Floor plate of a 20 kg bench instrument. Positions in mm: x from the middle, y back from the machine's front.

- Rubber feet below (M4): x ±185, y 85 and 325. A lean on the open door puts up to 300 N on the front pair.
- Standing on top: deck legs (M4) x ±170, y 100 and 170; heater pillars (M4) x ±52 and ±106, y 101 and 145; drive posts (M5) x ±64, y 263 and 289; power supply (M4) x -147 and 3, y 334 and 384; earth stud (M4) at 115, 345.
- Cast shell with M4 inserts: x ±194, y 130, 250 and 370, varying by 0.3%.
- Rear panel's flange below (M4): x ±100, y 410.
- Spills run off the deck above at y 16 and 183, and mustn't reach the supply, which starts at y 301 and stands on 10 mm spacers. The shell's sloping front leads the front spill back onto the plate at about y 35.
- Outline: y 31 to 420; 422 wide to y 90, 406 behind y 98; front corners rounded about 40.
- At most 3 kg; 300 a year.

Everything bolts to one flat plate, so I laser cut it from 6 mm aluminium 5052 and anodise it. It weighs about 2.5 kg: 154,000 mm² x 6 mm x 2.68 g/cm³. Steel of the same thickness would weigh 7.3 kg.

Feet and rear panel screw into the plate itself. These holes are drilled and tapped, and 6 mm gives an M4 thread eight turns. All other screws come up from below through plain holes, 4.5 mm for M4 and 5.5 mm for the posts' M5.

The shell's M4 screws also get 5.5 mm holes. Its inserts stand 388 mm apart, and 0.3% of that is 1.2 mm, or 0.6 each side; the holes allow 0.75.

Ten 10 mm drains lie in two rows, at y 52 and 188, well ahead of the supply. Some water can still pass between them on the flat plate, but it lies only a few millimetres deep, and the supply's spacers hold it 10 mm up. The plate narrows from 416 to 402 mm where the shell steps in. Anodising insulates, so the earth joints need toothed washers that cut through it.

CAD program (build123d, mm):

```python
"""Base."""

from build123d import *

def grid(dx, dy, x=0, y=0):
    return [(x + i * dx / 2, y + j * dy / 2) for i in (-1, 1) for j in (-1, 1)]


def row(count, pitch, middle=0):
    return [middle + (k - (count - 1) / 2) * pitch for k in range(count)]


SIDES = (-1, 1)
CLEAR = {3: 3.4, 4: 4.5, 5: 5.5}
CAST_HOLE = 5.5
WIDTH = 422
DEPTH = 422
CORNER = 40
BASE_T = 6
BASE_W = 402
BASE_FRONT = 32
FEET = grid(370, 240, 0, 205)
DRAINS, DRAIN_D = [(x, y) for x in row(5, 70) for y in (52, 188)], 10  # under the deck's apron and rear edge
STEP_Y = 90
SHELL_SCREWS = [(s * 194, y) for s in SIDES for y in (130, 250, 370)]
BOND_SCREWS = [(s * 100, 410) for s in SIDES]
DECK_SCREWS = grid(340, 70, 0, 135)
SEATS = row(2, 158)
SEAT_Y = 123
CARRIER_POSTS = grid(54, 44)
CARRIAGE_H = 13
COLUMN_Y = 223
COLUMN_T = 10
PORTAL_Y = COLUMN_Y + COLUMN_T + CARRIAGE_H
PORTAL_W = 140
PORTAL_T = 8
POST_W, POST_T = 44, 12
POST_X, POST_Y = (PORTAL_W - POST_T) / 2, PORTAL_Y + PORTAL_T + POST_W / 2
POST_FEET = row(2, 26)
SUPPLY_AT = (-72, 359)
SUPPLY_HOLES = grid(150, 50)
EARTH_AT = (115, 345)


def at(points, z=0, on=Location()):
    return [on * Pos(x, y, z) for x, y in points]


def under(points, z=0, on=Location()):
    return [place * FLIP for place in at(points, z, on)]


FLIP = Rot(180, 0, 0)
PILLARS = [(x + dx, SEAT_Y + dy) for x in SEATS for dx, dy in CARRIER_POSTS]
SUPPLY_FEET = [(SUPPLY_AT[0] + x, SUPPLY_AT[1] + y) for x, y in SUPPLY_HOLES]
HIGH = (Align.CENTER, Align.CENTER, Align.MAX)
CUT = Mode.SUBTRACT


def bore(places, d, depth, mode=CUT):
    with Locations(*places):
        Cylinder(d / 2, depth, align=HIGH, mode=mode)


with BuildPart() as base:
    with BuildSketch() as plan:
        right = [(WIDTH / 2 - 3, BASE_FRONT), (WIDTH / 2 - 3, STEP_Y - 2), (BASE_W / 2, STEP_Y + 5), (BASE_W / 2, DEPTH - 3)]
        Polygon(*right, *[(-x, y) for x, y in right[::-1]], align=None)
        fillet(plan.vertices().group_by(Axis.Y)[0], CORNER - 3)
    extrude(amount=BASE_T)
    bore(under([*DECK_SCREWS, *PILLARS, *SUPPLY_FEET, EARTH_AT]), CLEAR[4], BASE_T)
    bore(under(SHELL_SCREWS), CAST_HOLE, BASE_T)
    bore(under(DRAINS), DRAIN_D, BASE_T)
    bore(under([(s * POST_X, POST_Y + y) for s in SIDES for y in POST_FEET]), CLEAR[5], BASE_T)
    bore(under(FEET + BOND_SCREWS), 4, BASE_T)

result = base.part
```
